Crews fit a drone's rotor arms by hand, with one ring nut on each arm. It has to do the following, with z counted outward along the arm from the socket's shoulder:

1. Screw on to the socket's M38 × 1.5 thread, which runs from z 3.4 to 12.
2. Press the arm's flange (36 mm across, z 12 to 15) against the socket.
3. Stay on the arm when it is unplugged. Behind the flange the arm is a 25 mm tube. Two screw heads stand on it, 27.7 mm across the pair, and begin at z 25.6; the nut must come off the thread before it meets them.
4. Grip an O-ring of 1.5 mm cord that lies in a 36.1 mm groove at z 2.3, so vibration can't loosen the nut.
5. Clear the body stub, which ends at z -0.5.
6. Hold 405 N at the flange, should the arm rock on its edge.

It is used outdoors, without tools; 900 a year.

A ring with an internal thread and a closed back does all of this, so it is turned from 6061 bar and anodised. It measures 42 mm across and 17 mm long.

The back wall is 2 mm thick, with a 25.6 mm hole. That slides over the tube but not over the flange or the screw heads, so the ring can't be lost. It has 25.6 - 17 = 8.6 mm to slide back, and leaves the thread after 12 - 5 = 7 mm. Sheared round the flange's edge, the wall sees 405 / (π × 36 × 2) = 1.8 MPa.

The thread runs from z 5 to 12, a little under five turns. Before it lies a plain 38.6 mm skirt with a lead-in. It squeezes the O-ring by 0.25 mm and keeps the thread's edges off the rubber. A relief of 38.2 mm behind the thread clears the flange and gives the threading tool its run-out.

The outside is plain, with both edges broken. The hand therefore has only friction to turn it by, which should be tried wet.

CAD program (CadQuery, mm):

```python
"""Collar."""

import cadquery as cq

COUPLING_M = 38
SOCKET_NOSE = 12
FLANGE_T = 3
COLLAR_D, COLLAR_L, COLLAR_EDGE = 42, 17, 1.2
THREAD_FROM = 5  # before its thread the collar has a plain skirt for the O-ring
TUBE_D = 25
TUBE_FROM = SOCKET_NOSE + FLANGE_T
COLLAR_BORE, SKIRT_D, RELIEF_D = TUBE_D + 0.6, COUPLING_M + 0.6, COUPLING_M + 0.2


def turned(*corners):
    """A solid of revolution about z through the corners (diameter, z)."""
    return (
        cq.Workplane("XZ")
        .polyline([(d / 2, z) for d, z in corners])
        .close()
        .revolve(360, (0, 0, 0), (0, 1, 0))
    )


COLLAR_RIM = [(COLLAR_D - 0.8, 0), (COLLAR_D, 0.4)]
COLLAR_MOUTH = [(SKIRT_D + 1, 0), (SKIRT_D, 1), (SKIRT_D, THREAD_FROM - 0.3)]
COLLAR_BACK = [(COLLAR_D - 2 * COLLAR_EDGE, COLLAR_L), (COLLAR_D, COLLAR_L - COLLAR_EDGE)]

result = turned(
    *COLLAR_RIM,
    *COLLAR_BACK[::-1],
    (COLLAR_BORE, COLLAR_L),
    (COLLAR_BORE, TUBE_FROM),
    (RELIEF_D, TUBE_FROM),
    (RELIEF_D, SOCKET_NOSE),
    (COUPLING_M, SOCKET_NOSE),
    (COUPLING_M, THREAD_FROM),
    *COLLAR_MOUTH[::-1],
)
```
